Dust and oil mist must stay out of a robot's base where a 3 mm aluminium cover, 244 × 160 mm with 10 mm corners, closes its electronics bay. This seal lies between the cover and a milled iron face round an opening of 208 × 120 mm, whose corners have a 14 mm radius. Six M6 screws pass through it; from the opening's centre they lie at −110, 0 and 110 mm across and 69 mm above and below. The bay is held at 0.2 bar, and hot days reach 45 °C. The cover comes off whenever the battery is changed, and the seal should survive that. 1,500 are needed yearly.

A flat seal suits two flat faces and needs no groove in either. NBR stands oil mist and 45 °C, and springs back when the cover is opened.

I use 1.5 mm sheet. Pressed to 1.2 mm it gives up 20%, but the brief's six screws alone can't press it so all round. Solid NBR of 60 Shore A then pushes back with at least 0.8 MPa, or 0.8 × 18 = 14 N on each millimetre of the side bands. Between screws 138 mm apart that would bow the 3 mm cover by 14 × 138⁴ / (384 × 70,000 × 135) = 1.4 mm, even with stiffly held ends and a strip 60 mm wide sharing the load (60 × 3³ / 12 = 135 mm⁴). The squeeze is only 0.3 mm, so halfway up each side the seal would be barely pressed and air could escape.

So the seal has holes for six more M6 screws: four at ±55 mm across, 69 mm above and below, and two at ±113 mm across at mid-height. No two neighbours are then more than 69 mm apart, and the bow falls to a sixteenth, 0.09 mm, which leaves 0.2 mm of squeeze. At the same six places I ask the cover's designer for 6.6 mm holes and the base's designer for M6 threads, as deep as those of the first six. The price is twelve screws to undo at each change of battery. The air pressure adds little to the screws' load: 0.02 × 208 × 120 = 500 N in all.

The outline follows the cover and the window follows the opening, so the band is 18 mm wide at the sides and 20 mm above and below. The 6.6 mm holes leave at least 5.7 mm of unbroken rubber on the inner side, which keeps the screw holes outside the sealed line. At this volume a steel-rule die pays: one stroke cuts outline, window and holes.

The part in FreeCAD (millimetres):

```python
"""Base gasket."""

import FreeCAD as App
import Part
from FreeCAD import Vector

CLEAR = {3: 3.4, 4: 4.5, 5: 5.5, 6: 6.6, 8: 9, 10: 11, 12: 13.5, 16: 18.5}


def oblong(u0, u1, v0, v1, radius, thickness):
    """A flat block from z = 0 with rounded corners."""
    block = Part.makeBox(u1 - u0, v1 - v0, thickness, Vector(u0, v0, 0))
    corners = [e for e in block.Edges if e.BoundBox.ZLength > thickness / 2]
    return block.makeFillet(radius, corners)


BASE_COVER_SCREWS = [(u, v) for u in (-110, -55, 0, 55, 110) for v in (-69, 69)] + [(-113, 0), (113, 0)]  # at most 69 apart, so that the cover hardly bows
GASKET_T = 1.5

rim = oblong(-122, 122, -80, 80, 10, GASKET_T)
window = oblong(-104, 104, -60, 60, 14, GASKET_T)
holes = [Part.makeCylinder(CLEAR[6] / 2, GASKET_T, Vector(u, v, 0)) for u, v in BASE_COVER_SCREWS]

result = rim.cut([window] + holes)
Part.show(result)
```
